Housing for a core drill that works against concrete, upwards at ceilings and level at walls. Datum: tool centre, z from the mounting level, in mm.

- Column: face at x 56, M3 threads at y ±35, z 150 and 262. A carrier, 78 wide, enters behind it up to z 120.
- Drill axis x −8, bit Ø86, concrete at z 310. Guide ring Ø94 × 3 at z 293; foam ring Ø100/92 from z 304.
- Spanner access at z 54 to 82.
- Lasers, Ø12, at (±78, 10) and a camera at (−78, −9), their flanges resting at z 222.
- Dust bin fits a 50 × 10 outlet: x −40 to 10, y 40 to 50, ending at z −30. Two 2.9 tapping screws hold it from the +y side, at x −36 and 6, z −23. Air: 200 l/min.
- Chain bracket: base z 136, screws at x 85.5 and 94.5, y −30.
- Drill leads roll beside the wall at −y.
- Belts pass at y ±59, z ±10; carriages at x 62, below z 60.
- 120 N presses it to the concrete; the column takes drilling thrust.
- 12 a year.

Housing, dust duct and sensor mounts would be many parts if made separately. Printed in PA12 powder they are one, and with only 120 N to carry, 2 mm walls suffice. The body is 116 mm square with its corners cut off by 14 mm.

Eight feet, 12 mm high, meet the concrete. Inside them a cup surrounds the bit. Its 95 mm bore leaves the 94 mm guide ring room to be centred on the bit before it is bonded.

At a ceiling, dust falls down a duct 34 × 5 mm inside one wall. At 200 l/min the air moves at 19.6 m/s there. At a wall the duct lies level and only the air carries the dust, which takes 18 to 20 m/s; a duct 7 mm deep would give 14 m/s, too slow by at least 4 m/s, and dust would settle in it. Below 184 l/min the air falls under 18 m/s: the flow must be measured with duct and filter in place, and a stronger blower fitted if it is less. Near the bottom the duct steps inward, because the side walls are cut away below z 14 to clear the belts. The step's two inner corners, at z 18 and 32, lie only 1 mm above the outer ones, which keeps it 4.9 mm deep; with them 8 mm higher it would be 8.7 mm deep, and the air would slow to 11 m/s.

Two hollow ears hold lasers and camera. A 1.5 mm guard keeps the rolling leads away from the drill, and a 60 × 28 mm window admits the spanners. A small shelf at the back carries the chain bracket.

The model, in build123d:

```python
"""Tower. The drill's housing. Its eight feet meet the concrete; the ears hold two lasers and a camera. A cup round the bit catches the dust, and a duct leads it down to the bin."""

from build123d import *

GLUE = 0.4
BRIDGE = 30
BRIDGE_X = 90
BRIDGE_Z = 45
PULLEY_R = 9.17
BELT_T = 1.18
CHAIN = (16, 12.5)
CHAIN_END_L = 24
CHAIN_END_HOLES = [(18, -4.5), (18, 4.5)]
Y_CHAIN_Z, Y_CHAIN_ENDS = [BRIDGE_Z + (BRIDGE + CHAIN[1]) / 2 + rise for rise in (0, 76)], (-38, -12)
TOWER, TOWER_CORNER, TOWER_WALL, TOWER_Z, TOWER_FOOT = 116, 14, 2, (-14, 298), 12
GUARD_Y, GUARD_T, GUARD_FOOT, GUARD_SLOT, POCKET_Y, SPANNER_WINDOW = -46.5, 1.5, 16, (-42, -30), -51.5, (60, 54, 82)
EAR_X, EAR_HALF, EAR_Z, LASER_AT, CAMERA_AT = 92, 22, (160, 190, 222), (78, 10), (-78, -9)
TOOL_PLATE_HALF = 39
TOOL_PLATE_Z = (-2, 120)
TOWER_SCREWS = [(y, z) for y in (-35, 35) for z in (150, 262)]
DRILL_X = -8
CORE = 80
GUIDE_Z = 293
DUST_CUP = (100, 95)
DUST_RIM = 6
DUCT_X, DUCT_WALL, DUCT_DEEP, SPIGOT, SPIGOT_SCREWS, SPIGOT_SCREW_Z = (-32, 2), 1.5, 5, ((-40, 10), (40, 50), -30), (-36, 6), -23
BIN_COLLAR = -16
X, Y, Z = Vector(1, 0, 0), Vector(0, 1, 0), Vector(0, 0, 1)
CUT = Mode.SUBTRACT
SIDES = (-1, 1)  # right, left
CLEAR = {2: 2.4, 2.5: 2.9, 3: 3.4, 4: 4.5, 5: 5.5}
PILOT = 2.3  # for a 2.9 tapping screw


def both(size, middle=0):
    return middle - size / 2, middle + size / 2


def octagon(x, y, corner):
    (x0, x1), (y0, y1), c = x, y, corner
    return [(x0 + c, y0), (x1 - c, y0), (x1, y0 + c), (x1, y1 - c), (x1 - c, y1), (x0 + c, y1), (x0, y1 - c), (x0, y0 + c)]


def seat(at, out, along=None):
    """The place whose z points along out."""
    return Plane(origin=at, x_dir=along, z_dir=out).location


def block(x, y, z, mode=Mode.ADD):
    with Locations((min(x), min(y), min(z))):
        Box(*(abs(b - a) for a, b in (x, y, z)), align=Align.MIN, mode=mode)


def bosses(d, length, way, *starts, mode=Mode.ADD):
    with Locations(*[seat(at, way) for at in starts]):
        Cylinder(d / 2, length, align=(Align.CENTER, Align.CENTER, Align.MIN), mode=mode)


def holes(d, depth, way, *starts):
    bosses(d, depth, way, *starts, mode=CUT)


def sockets(d, depth, way, *starts, lead=0.5):
    """Holes with a lead-in."""
    holes(d, depth, way, *starts)
    with Locations(*[seat(at, way) for at in starts]):
        Cone(d / 2 + lead, d / 2, lead, align=(Align.CENTER, Align.CENTER, Align.MIN), mode=CUT)


def profile(axis, points, span, radius=0, inset=0, mode=Mode.ADD):
    """An outline extruded over span along x (points are y, z), y (x, z) or z (x, y)."""
    plane, way = {"x": (Plane.YZ, X), "y": (Plane.XZ, Y), "z": (Plane.XY, Z)}[axis]
    with BuildSketch(Plane(way * min(span), plane.x_dir, plane.z_dir)) as outline:
        Polygon(*points, align=None)
        if inset:
            offset(amount=-inset, kind=Kind.INTERSECTION)
        if radius:
            fillet(outline.vertices(), radius)
    extrude(outline.sketch, abs(span[1] - span[0]), dir=way, mode=mode)


BELT_BACK = PULLEY_R + BELT_T
LASERS = [(s * LASER_AT[0], LASER_AT[1]) for s in SIDES]


def duct_outline(wall):
    """The dust's way down the tower's left wall, as y and z; it steps inward to pass the X belt, and is no deeper there, so that the air stays fast."""
    upper, lower, top = TOWER / 2 - TOWER_WALL, SPIGOT[1][1] - DUCT_WALL, TOWER_Z[1] + DUST_RIM - DUCT_WALL + wall
    return [(upper + wall, top), (upper - DUCT_DEEP - wall, top), (upper - DUCT_DEEP - wall, 32 + wall / 2), (lower - DUCT_DEEP - wall, 18 + wall / 2), (lower - DUCT_DEEP - wall, SPIGOT[2]),
            (lower + wall, SPIGOT[2]), (lower + wall, 17 - wall / 2), (upper + wall, 31 - wall / 2)]


r, (bottom, top), (ear_foot, ear_knee, ear_top) = TOWER / 2, TOWER_Z, EAR_Z
plan, flat, rim, ledge = octagon(both(TOWER), both(TOWER), TOWER_CORNER), TOWER / 2 - TOWER_CORNER, top + DUST_RIM, GUIDE_Z - 1.5
ears = [(s * x, z) for s in SIDES for x, z in [(r - 2, ear_foot), (EAR_X, ear_knee), (EAR_X, ear_top - 6), (EAR_X - 6, ear_top)][::s]]
with BuildPart() as tower:
    profile("z", plan, TOWER_Z)
    profile("y", ears, both(2 * EAR_HALF))
    profile("y", [(-flat + 6, top - 4), (-flat + 6, 196), (-flat + 28, 174), (flat - 12, 174), (flat - 2, 184), (flat - 2, top - 4)], both(TOWER + 3))
    profile("y", ears, both(2 * (EAR_HALF - TOWER_WALL)), inset=TOWER_WALL, mode=CUT)
    profile("z", plan, (bottom, top - TOWER_WALL), inset=TOWER_WALL, mode=CUT)
    for along in both(2 * flat - 14):
        for s in SIDES:
            block(both(14, along), (s * r, s * (r - 6)), (top, top + TOWER_FOOT))
            block((s * r, s * (r - 6)), both(14, along), (top, top + TOWER_FOOT))
    for x in ((TOWER_WALL + 2 - r, GUARD_SLOT[0]), (GUARD_SLOT[1], r - 4)):  # the drill's leads roll behind this guard, and only their short end passes its slot
        block(x, (GUARD_Y, GUARD_Y + GUARD_T), (GUARD_FOOT, top - 1))
    bosses(DUST_CUP[0] - 0.4, rim - ledge, Z, (DRILL_X, 0, ledge))
    duct = DUCT_X[0] - DUCT_WALL, DUCT_X[1] + DUCT_WALL
    profile("x", duct_outline(DUCT_WALL), duct)
    block(duct, (CORE / 2, r - TOWER_WALL), (top, rim))
    block(*SPIGOT[:2], (SPIGOT[2], BIN_COLLAR))
    profile("x", duct_outline(0), DUCT_X, mode=CUT)
    block(DUCT_X, (CORE / 2 - 2, r - TOWER_WALL), (top, rim - DUCT_WALL), CUT)
    holes(PILOT, 8, -Y, *[(x, SPIGOT[1][1], SPIGOT_SCREW_Z) for x in SPIGOT_SCREWS])
    holes(DUST_CUP[1], rim - GUIDE_Z, -Z, (DRILL_X, 0, rim))
    holes(CORE + 9, GUIDE_Z - ledge, Z, (DRILL_X, 0, ledge))
    block((r - 14, r), both(9, POCKET_Y), both(14, Y_CHAIN_Z[1]), CUT)  # the leads come in here
    chain = Y_CHAIN_Z[1] - CHAIN[1] / 2
    profile("y", [(r - 1, chain), (BRIDGE_X + CHAIN[0] / 2, chain), (BRIDGE_X + CHAIN[0] / 2, chain - 6), (r - 1, chain - 10)], (Y_CHAIN_ENDS[1] - CHAIN_END_L, Y_CHAIN_ENDS[1]))
    holes(PILOT, 10, -Z, *[(BRIDGE_X + x, Y_CHAIN_ENDS[1] - back, chain) for back, x in CHAIN_END_HOLES])
    block((-r, TOWER_WALL - r), both(SPANNER_WINDOW[0]), SPANNER_WINDOW[1:], CUT)  # for the spanners that change the bit
    for s in SIDES:  # room for the X belts
        block(both(TOWER), (s * (r - 8), s * r), (bottom, BELT_BACK + 4), CUT)
    bosses(16, 16, -Z, *[(x, y, ear_top) for x, y in (*LASERS, CAMERA_AT)])
    sockets(12 + GLUE, 20, -Z, *[(x, y, ear_top) for x, y in (*LASERS, CAMERA_AT)])
    block((r - 4, r), both(2 * TOOL_PLATE_HALF + 1), (bottom, TOOL_PLATE_Z[1] + 0.5), CUT)
    holes(CLEAR[3], TOWER_WALL, -X, *[(r, y, z) for y, z in TOWER_SCREWS])

result = tower.part
```
